A quadcopter's camera looks ahead or straight down from a tilting head. This is the head's front half.

Datum: the tilt axis; x forward, y left, z up.

- The head turns 90° on fixed 7 mm pegs that reach in to y = ±11.2, between cheeks at y = ±16.4.
- The floor is 23 mm below the axis; keep 3 mm clear at every tilt.
- The rear half meets it at x = 0, with screws coming forward at (y ±7, z 7.6), 1.4 mm tapping.
- Servo: 8.2 × 15 × 16 mm, from z = 4.1 down to −11.9, centred on x = 0 and y = 0.
- Three round windows, 5.6 mm across: one at (8.2, 0, −7.2) and two at (7.1, ±6.6, 6).
- Camera: 8.5 mm square, 3 mm deep, behind the lowest window; its lens, 3 mm across, stands a further 0.9 mm out in front.
- No stray light may enter.
- 200,000 a year.

I part the head through the tilt axis. Each half then carries half of both bearings and half of the servo's cradle, and servo and camera are laid in from behind. The front half is black ABS, injection moulded along x without slides.

The bearings are bored 7.25 mm for the 7 mm pegs. Ribs hold the servo in front, above and below; a rib in the rear half holds it sideways. The room behind the lower window reaches further forward to take the camera.

Floor clearance shapes the chin. Left square, 11.8 mm ahead of and 17.1 mm below the axis, it would sweep 20.8 mm and leave 2.2 mm. Rounded to 19.5 mm about the axis, it leaves 3.5 mm.

Each window drops into a shallow round seat inside a larger recess, and only the lowest is open behind. The two screw bosses stand 0.7 mm beyond the joint, so they locate the rear half before the screws pull it up.

The model, in FreeCAD:

```python
"""Camera front."""

import math
import FreeCAD as App
import Part
from FreeCAD import Vector

WALL = 1.2
DRAFT = 1.0
PILOT_D = 1.1
BOSS_D = 3.4
SWEEP_R = 19.5  # the chin is rounded about the axis, and passes 3.5 mm over the floor
FACE = [(11.6, -16.8, 1.2), (11.8, -2, 2), (15.2, 8.2, 0.8), (11.4, 12.4, 0.8)]
FACE_X = 11.8
FACE_SWEEP = 11
HOOD_X = 5.5
BODY_SWELL = 0.35
EYE_X, LENS_X = 7.1, 8.2  # seats of the two upper windows and of the lower one
EYES = ((LENS_X, 0, -7.2), (EYE_X, 6.6, 6), (EYE_X, -6.6, 6))
EYE_D, EYE_HOLE_D = 5.6, 3.2
PEG_D, HEAD_SCREWS, HEAD_SPIGOT = 7, ((7, 7.6), (-7, 7.6)), 0.7
SERVO = (8.2, 15, 16)
MODULE = (8.5, 3)
CHEEK_Y = 16.4


def tan(degrees):
    return math.tan(math.radians(degrees))


def rect(x0, x1, y0, y1, r=0):
    return [(x0, y0, r), (x1, y0, r), (x1, y1, r), (x0, y1, r)]


def centred(x, y, length, width, r=0):
    return rect(x - length / 2, x + length / 2, y - width / 2, y + width / 2, r)


def inset(corners, by):
    """The outline moved inward; a corner is (x, y) or (x, y, radius)."""
    spots = [Vector(c[0], c[1], 0) for c in corners]
    turn = math.copysign(1, sum(a.cross(b).z for a, b in zip(spots, spots[1:] + spots[:1])))
    moved = []
    for k, c in enumerate(corners):
        a = (spots[k] - spots[k - 1]).normalize()
        b = (spots[(k + 1) % len(spots)] - spots[k]).normalize()
        p = spots[k] + Vector(-a.y - b.y, a.x + b.x, 0) * (turn * by / (1 + a.dot(b)))
        r = c[2] if len(c) > 2 else 0
        moved.append((p.x, p.y, r and max(r - by * math.copysign(1, turn * a.cross(b).z), 0.2)))
    return moved


def outline(corners, x):
    """A closed wire of straights and round corners, drawn in (y, z) at x."""
    spots, runs = [Vector(x, c[0], c[1]) for c in corners], []
    for k, c in enumerate(corners):
        p, r = spots[k], c[2] if len(c) > 2 else 0
        if not r:
            runs.append((p,))
            continue
        a = (spots[k - 1] - p).normalize()
        b = (spots[(k + 1) % len(spots)] - p).normalize()
        half = a.getAngle(b) / 2
        middle = (a + b).normalize()
        runs.append((p + a * (r / math.tan(half)), p + middle * (r / math.sin(half) - r), p + b * (r / math.tan(half))))
    edges = []
    for run, following in zip(runs, runs[1:] + runs[:1]):
        if len(run) == 3:
            edges.append(Part.Arc(*run).toShape())
        edges.append(Part.LineSegment(run[-1], following[0]).toShape())
    return Part.Wire(edges)


def stack(levels):
    """A solid through (x, corners) levels."""
    return Part.makeLoft([outline(corners, x) for x, corners in levels], True, True)


def prism(corners, x0, x1, draft):
    """The outline at x0, narrowing toward x1 by the draft."""
    return stack([(x0, corners), (x1, inset(corners, abs(x1 - x0) * tan(draft)))])


def peg(start, way, d, length, draft=0):
    """A round boss or hole of diameter d at its start, narrowing by the draft."""
    if draft:
        return Part.makeCone(d / 2, d / 2 - length * tan(draft), length, Vector(*start), Vector(*way))
    return Part.makeCylinder(d / 2, length, Vector(*start), Vector(*way))


def pilot(start, way, depth):
    """The cored hole for a tapping screw."""
    return peg(start, way, PILOT_D + 0.05, depth, 0.6)


def twin(*shapes):
    """Each shape and its image on the other side of the airframe."""
    return [s for shape in shapes for s in (shape, shape.mirror(Vector(0, 0, 0), Vector(0, 1, 0)))]


def face_outline(wall=0):
    return inset([(0, -17.1, 0), *FACE, (0, 11.9, 0), *((-y, z, r) for y, z, r in reversed(FACE))], wall)


def head_front_form(wall=0):
    """The body, and a step down to the hood round the windows. The room inside reaches further forward behind the lower window."""
    if not wall:
        levels = [(0, -BODY_SWELL), (HOOD_X - 0.2, 0.08 - BODY_SWELL), (HOOD_X, -0.08), (FACE_X, 0)]
        return stack([(x, face_outline(by)) for x, by in levels])
    bay = centred(0, EYES[0][2], 19 + 2 * WALL, MODULE[0] + 0.2 + 2 * WALL)
    room = stack([(-wall, face_outline(wall - BODY_SWELL)), (EYE_X - wall, face_outline(wall - 0.08))])
    return room.fuse(prism(inset(bay, wall), 4, LENS_X + 0.2 - wall, DRAFT)).removeSplitter()


def trunnion_rings():
    """Solid collars with a bevelled end; the bores open them."""
    r = PEG_D / 2
    bevel = Part.makeCone(r, r + 1.5, 0.2, Vector(0, CHEEK_Y - 0.3, 0), Vector(0, -1, 0))
    collar = Part.makeCylinder(r + 1.5, CHEEK_Y - 0.5 - 12, Vector(0, CHEEK_Y - 0.5, 0), Vector(0, -1, 0))
    return twin(bevel, collar)


def trunnion_bores():
    return twin(peg((0, 20, 0), (0, -1, 0), PEG_D + 0.25, 9.5))


def head_half():
    """One half of the housing, parted through the axis, with the servo's cradle and half of each bearing."""
    cradle = [prism(rect(y - 0.55, y + 0.55, -20, -5), 0, 11, -0.6) for y in (-5.6, 5.6)]
    cradle += [prism(rect(-0.55, 0.55, 1.5, 14), 0, 11, -0.6)]
    pocket = prism(rect(-SERVO[1] / 2 - 0.1, SERVO[1] / 2 + 0.1, SERVO[0] / 2 - SERVO[2] - 0.1, SERVO[0] / 2 + 0.1),
                   -1, SERVO[0] / 2, 0.6)
    bosses = [peg((0, *p), (1, 0, 0), BOSS_D, 11, -0.6) for p in HEAD_SCREWS]
    room = head_front_form(WALL).cut([*(s for rib in cradle for s in rib.cut(pocket).Solids), *bosses])
    half = head_front_form().multiFuse(trunnion_rings()).removeSplitter()
    half = half.cut([*room.Solids, *trunnion_bores()])
    return half.common(Part.makeBox(30, 60, 60, Vector(0, -30, -30))).removeSplitter()


def camera_windows():
    upper = [(0.55, 0.6), (11.2, -1.3), (14, 8.1), (10.9, 11.3), (0.55, 10.8)]
    lower = [(-10.6, -13.2), (10.6, -13.2), (10.7, -2.4), (0, -0.5), (-10.7, -2.4)]
    return [*twin(prism(upper, FACE_X, EYE_X + 0.2, 4)), prism(lower, FACE_X, LENS_X + 0.2, 4)]


def chin_pocket():
    """Cores out the rim under the lower window."""
    return prism(rect(-4.8, 4.8, -15.7, -14.4), EYE_X - 2, EYE_X + 1.9, DRAFT)


crease = [(FACE_X, 0), (FACE_X - 20 * tan(FACE_SWEEP), 20), (20, 20), (20, -20), (FACE_X - 20 * tan(FACE_SWEEP), -20)]
crease_wire = Part.makePolygon([Vector(x, y, -20) for x, y in crease + crease[:1]])
part = head_half()
part = part.cut([Part.Face(crease_wire).extrude(Vector(0, 0, 40)), *camera_windows(), chin_pocket()])
part = part.common(peg((0, -20, 0), (0, 1, 0), 2 * SWEEP_R, 40))
part = part.cut([peg(p, (1, 0, 0), EYE_D + 0.1, 0.3) for p in EYES])
# The screws' bosses reach into the back half and locate it
part = part.multiFuse([peg((0, *p), (-1, 0, 0), BOSS_D, HEAD_SPIGOT, 3) for p in HEAD_SCREWS]).removeSplitter()
part = part.cut([peg(EYES[0], (-1, 0, 0), EYE_HOLE_D, WALL), *(pilot((-HEAD_SPIGOT, *p), (1, 0, 0), 4.5) for p in HEAD_SCREWS)])

result = part.removeSplitter()
Part.show(result)
```
